Please design the driven pulley in the belt drive of a concrete mixer. Positions along the shaft are from the belt's middle.

The belt is a ten-rib PJ section, 23.4 mm wide with ribs 1.8 mm high. It comes from a 22 mm motor pulley turning at 2,800 rpm, 200 mm away. Your pulley should turn at 250 to 300 rpm and pass on 12.5 N·m.

It slides onto a 15 mm shaft with a 5 × 5 × 32 mm key, whose top is 9.5 mm from the shaft's centre. A 20 mm spacer ends 18 mm before the belt's middle. The shaft ends 17 mm past it, with an M6 screw and a 22 mm washer to clamp the pulley.

Keep within 120 mm radius. The mixer is carried by hand, so mass matters. 3,000 a year.

The belt wraps this pulley through about 240°, so it grips a plain rim on the tips of its ribs and no grooves are needed. With a 220 mm rim the belt runs at 223.6 mm effective diameter. Its cords lie about 1.2 mm further out on both pulleys, so the pulley turns at 2,800 × 24.4/226 = 302 rpm before slip. About 1 % of slip under load brings this to 299 rpm, at the very top of the range.

To keep it light I die-cast it in A380 aluminium. The web is 3 mm thick, with six openings and six tapered ribs on each side between hub and rim. The walls have draft. The rim, 28 mm wide, and the bore carry 0.25 mm of stock and are turned, so that they run true.

The hub is 36 mm long, from the spacer to 1 mm past the shaft's end, so the washer clamps the hub and not the shaft. The broached keyway reaches 9.8 mm from the centre, which leaves 3.2 mm of hub above it at the web and, with the draft, 2.8 mm at the ends. The key presses with 12.5/0.0075 = 1,670 N on about 54 mm², or 31 MPa.

The part in FreeCAD (millimetres):

```python
"""Large pulley. A plain turned rim, on which the tips of the ribs run, and a keyed bore."""

import math

import FreeCAD as App
import Part
from FreeCAD import Vector

shaft_d = 15
key_w = 5
keyway_top = 9.8
large_d, large_w, large_wall, large_hub_d, large_hub_l, spokes, die_stock = 220, 28, 3, 26, 36, 6, 0.25

rim, web, hub = large_d / 2 + die_stock, large_wall / 2, large_hub_d / 2


def polygon_face(points):
    return Part.Face(Part.makePolygon(points + points[:1]))


def ribbed_wheel(part, count, inner, outer, high, low, t, draft):
    """Adds tapered radial ribs on both sides of a wheel's web."""
    top = high + 1
    tip = t / 2 - top * math.tan(math.radians(draft))
    section = [(t / 2, 0), (tip, top), (-tip, top), (-t / 2, 0), (-tip, -top), (tip, -top)]
    outline = [(inner, -high), (outer, -low), (outer, low), (inner, high)]
    bar = polygon_face([Vector(inner, y, z) for y, z in section]).extrude(Vector(outer - inner, 0, 0))
    side = polygon_face([Vector(x, -t, z) for x, z in outline]).extrude(Vector(0, 2 * t, 0))
    rib = bar.common(side)
    return part.fuse([rib.rotated(Vector(0, 0, 0), Vector(0, 0, 1), i * 360 / count) for i in range(count)])


def both_sides(half):
    return half + [(r, -z) for r, z in reversed(half)]


# Half section (radius, height), revolved about z
half_section = both_sides([
    (shaft_d / 2, large_hub_l / 2), (hub - 0.4, large_hub_l / 2), (hub, web),
    (rim - large_wall - 0.6, web), (rim - large_wall, large_w / 2), (large_d / 2, large_w / 2)])
body = polygon_face([Vector(r, 0, z) for r, z in half_section]).revolve(Vector(0, 0, 0), Vector(0, 0, 1), 360)
body = body.makeFillet(1.5, [
    e for e in body.Edges
    if isinstance(e.Curve, Part.Circle) and abs(e.CenterOfMass.z) < 2 * web])

openings = []
for i in range(spokes):
    angle = math.radians(180 / spokes + i * 360 / spokes)
    center = Vector(0.65 * rim * math.cos(angle), 0.65 * rim * math.sin(angle), 0)
    for direction in (Vector(0, 0, 1), Vector(0, 0, -1)):
        openings.append(Part.makeCone(
            0.22 * rim, 0.22 * rim + large_w * math.tan(math.radians(6)), large_w, center, direction))

keyway = Part.makeBox(keyway_top, key_w, large_hub_l, Vector(0, -key_w / 2, -large_hub_l / 2))

result = (
    ribbed_wheel(body, spokes, hub - 2, rim - 2, 12, 7, large_wall, 2.5)
    .cut(openings)
    .cut(keyway)
)
Part.show(result)
```
